- Upper half of a toy robot's twin gearbox. It closes on a base at z = 0, where all shafts lie. Both sides are alike about x = 0.
- Motors: x = ±10.8, y = −25 to 0, 20 mm round and 15 over the flats; end bosses 6 × 1.6 in front (+y) and 10 × 2 behind. Two terminals, 1.8 high, stand out 3 mm behind, 7.3 to either side of each motor's axis.
- Gear pins 2 × 20 mm along x, from |x| = 5.8, at y = 15 and 27.5. Output shafts at y = 40: journal 2.5 at |x| = 11.4 to 14, sleeve 6 at 24.6 to 27.2.
- Gears up to 10.35 mm radius, between |x| = 7 and 24.6; at y = 40 from 14.
- The base has screw bosses at (0, 7) and (0, 24), and 2 mm pegs at (±24.5, −2.5). Hull screws pass at (±24.7, −22) and (0, 15.5).
- A circuit board lies on top at z = 9, with screws at (±24.7, −9). All screws are 2 mm tapping screws; the board's are 6 long.
- Between the output shafts stand a hull screw's boss, 4.2 mm across at (0, 34.5), and from y = 38.8 a second circuit board with socket and switch, up to |x| = 12.6 and with its top at z = −1.6.
- Hull inside: |x| = 28.7 at the seam and 28.5 at the roof, z = 13.2. Hooks of the hull's side pods reach in to |x| = 27.3, at |y| = 15 to 19 and up to z = 5. Hull ribs press at z = 12, (±19, 37).
- Tooth forces about 8 N.
- 100,000 a year.

What matters here is the distance between shafts: with module 0.5 gears a small error spoils the mesh. I mould the lid in ABS and let one core form the gear rooms and every shaft seat, so all the centres lie in one piece of steel.

The lid is a 2.2 mm plate at the seam with rooms rising from it in 1.2 mm walls. The gear rooms have 10.8 mm inner radius, 0.45 more than the largest gear. Their roof ends at z = 12, where the hull's ribs bear on it. The motor cradles follow the flats, with 0.15 mm of room, so the cans cannot turn.

Seats are half-bores: 2.02 mm for the pins, which stand still, and 0.2 mm of running room for the output shafts.

Two bosses rise to z = 9 for the board's screws, and two low pads on the motor roofs support it at the same height. Holes of 2.2 mm take the base's pegs and the screws that pass through.

The model, in build123d:

```python
"""Gearbox lid."""

import math
from functools import cache
from build123d import *

FINE_DRAFT = 0.6
PILOT = 1.6
SCREW_HOLE = 2.2
BOSS = 4.2
WHEELBASE = 80
AXLE_Y = WHEELBASE / 2
HULL_R = 15
TAIL_Y = 56.5
MODULE = 0.5
PINION_TEETH = 10
GEAR_TEETH = 40
CENTRES = MODULE * (PINION_TEETH + GEAR_TEETH) / 2
MIDDLE_Y, CROWN_Y = AXLE_Y - CENTRES, AXLE_Y - 2 * CENTRES
MOTOR_X = 10.8
MOTOR_D = 20
MOTOR_FLATS = 15
MOTOR_L = 25
MOTOR_TAB = 7.3
MOTOR_NOSE, MOTOR_TAIL = (6, 1.6), (10, 2)
BAY_X, BAY_STEP, BAY_Y, BAY_R, END_PLAY = (7, 24.6), (14, 30.5), 1.6, 10.8, 0.2
PIN_D = 2
PIN_L = 20
PIN_X = 5.8
JOURNAL_D = 2.5
JOURNAL_X = 11.4
SLEEVE_D = 6
CASE_WALL, CASE_PLATE, CASE_X = 1.2, 2.2, 27.2
CASE_BACK = -MOTOR_L - BAY_Y
CASE_SCREWS, CASE_MOUNTS = [(0, 7), (0, 24)], [(24.7, -22), (-24.7, -22), (0, 15.5)]
CASE_PEGS = [(24.5, -2.5), (-24.5, -2.5)]
MAIN_Z, MAIN_SCREWS = 9, [(24.7, -9), (-24.7, -9)]
TOP = Plane.XY
SIDE = Plane.YZ
X, Y, Z = Vector(1, 0, 0), Vector(0, 1, 0), Vector(0, 0, 1)


def slope(degrees):
    return math.tan(math.radians(degrees))


def both_sides(half):
    """A closed outline from its right half."""
    return [*half, *((-u, v) for u, v in reversed(half) if u)]


def post(at, way, d, length, draft=FINE_DRAFT):
    """A boss or a hole, d across at its start, that widens by the draft along its way."""
    plane = Plane(at, z_dir=way)
    return Solid.make_cone(d / 2, d / 2 + length * slope(draft), length, plane) if draft else Solid.make_cylinder(d / 2, length, plane)


def pilot(at, way, depth):
    """The cored hole for a tapping screw, which narrows on its way in."""
    return post(at, way, PILOT + 0.1, depth, -FINE_DRAFT)


def rib(plane, at, size, length, draft=FINE_DRAFT):
    """A rib or a notch with that size on the plane, that widens by the draft along its signed length."""
    grow = 2 * abs(length) * slope(draft)
    ends = [plane.offset(h) * Pos(*at) * Wire.make_rect(size[0] + g, size[1] + g) for h, g in ((0, 0), (length, grow))]
    return Solid.make_loft(ends, ruled=True)


def polygon(plane, points, radius=0):
    with BuildSketch(plane) as outline:
        with BuildLine():
            Polyline(*points, close=True)
        make_face()
        if radius:
            fillet(outline.vertices(), radius)
    return outline.sketch


@cache
def gear_tubs(grow):
    """The rooms of both motors and gear trains above the seam, grown by a wall."""
    with BuildPart() as tubs:
        with BuildPart(mode=Mode.PRIVATE) as train:
            with BuildSketch(SIDE) as profile:
                with BuildLine():
                    high = BAY_R + grow
                    Polyline((AXLE_Y, high), (BAY_Y + 4 - grow / 2, high), (BAY_Y - grow, 6 + grow / 2), (BAY_Y - grow - 0.1, 0), (AXLE_Y + high + 0.1, 0))
                    RadiusArc((AXLE_Y + high + 0.1, 0), (AXLE_Y, high), -high - 0.3)
                make_face()
            extrude(amount=CASE_X)
            inner, outer, (step_x, step_y) = BAY_X[0] - grow, BAY_X[1] + grow, BAY_STEP
            plan = [(inner, -2), (outer, -2), (outer, TAIL_Y), (step_x - grow, TAIL_Y), (step_x - grow, step_y + grow), (inner, step_y + grow)]
            extrude(polygon(TOP, plan), amount=HULL_R, dir=Z, taper=FINE_DRAFT, mode=Mode.INTERSECT)
        with BuildPart(mode=Mode.PRIVATE) as cradle:
            add(post((MOTOR_X, 4, 0), -Y, MOTOR_D + 0.3 + 2 * grow, MOTOR_L + 8, 0))
            ends = BAY_Y if grow else END_PLAY
            add(rib(TOP, (MOTOR_X, -MOTOR_L / 2), (2 * MOTOR_D, MOTOR_L + 2 * ends), MOTOR_FLATS / 2 + 0.15 + grow, -FINE_DRAFT), mode=Mode.INTERSECT)
        add([train.part, cradle.part])
        mirror(about=SIDE)
    return tubs.part


def shaft_seats():
    """Bores across the seam for the gear pins, the output shafts and the motors' bosses, and slots for the motors' terminals."""
    seats = []
    for side in (1, -1):
        seats += [post((side * (PIN_X - 0.25), y, 0), side * X, PIN_D + 0.02, PIN_L + 0.5, 0) for y in (CROWN_Y, MIDDLE_Y)]
        seats += [post((side * (JOURNAL_X - 1), AXLE_Y, 0), side * X, JOURNAL_D + 0.2, 5, 0), post((side * (BAY_X[1] - 1), AXLE_Y, 0), side * X, SLEEVE_D + 0.2, 5, 0)]
        seats += [post((side * MOTOR_X, -1, 0), Y, MOTOR_NOSE[0] + 0.05, 4, 0), post((side * MOTOR_X, 1 - MOTOR_L, 0), -Y, MOTOR_TAIL[0] + 0.05, 4, 0)]
        seats.append(rib(TOP.offset(1.4), (side * MOTOR_X, -MOTOR_L - 1), (2 * MOTOR_TAB + 2, 3), -2))
    return seats


@cache
def case_half():
    with BuildPart() as half:
        plan = [(CASE_X, CASE_BACK), (CASE_X, AXLE_Y + 5), (JOURNAL_X + 1.4, AXLE_Y + 5), (JOURNAL_X, AXLE_Y + 3), (JOURNAL_X, BAY_STEP[1])]
        extrude(polygon(TOP, both_sides(plan)), amount=CASE_PLATE, dir=Z)
        add(gear_tubs(CASE_WALL))
        for side in (1, -1):
            add([post((side * CASE_X, AXLE_Y, 0), -side * X, SLEEVE_D + 3, 2, 0), post((side * JOURNAL_X, AXLE_Y, 0), side * X, JOURNAL_D + 2.9, 2, 0)])
        split(bisect_by=TOP)
        add([gear_tubs(0), *shaft_seats()], mode=Mode.SUBTRACT)
        add([post((x, y, 0), Z, SCREW_HOLE, CASE_PLATE, 0) for x, y in CASE_MOUNTS], mode=Mode.SUBTRACT)
    return half.part


with BuildPart() as lid:
    add(case_half())
    add([post((x, y, MAIN_Z), -Z, BOSS, MAIN_Z - 1) for x, y in MAIN_SCREWS])
    add([pilot((x, y, MAIN_Z), -Z, MAIN_Z - 2) for x, y in MAIN_SCREWS], mode=Mode.SUBTRACT)
    add([post((x, y, 0), Z, SCREW_HOLE, CASE_PLATE, 0) for x, y in CASE_SCREWS + CASE_PEGS], mode=Mode.SUBTRACT)
    add([rib(TOP.offset(MAIN_Z), (side * MOTOR_X, 1 - MOTOR_L), (8, 1.2), -0.6) for side in (1, -1)])

result = lid.part
```
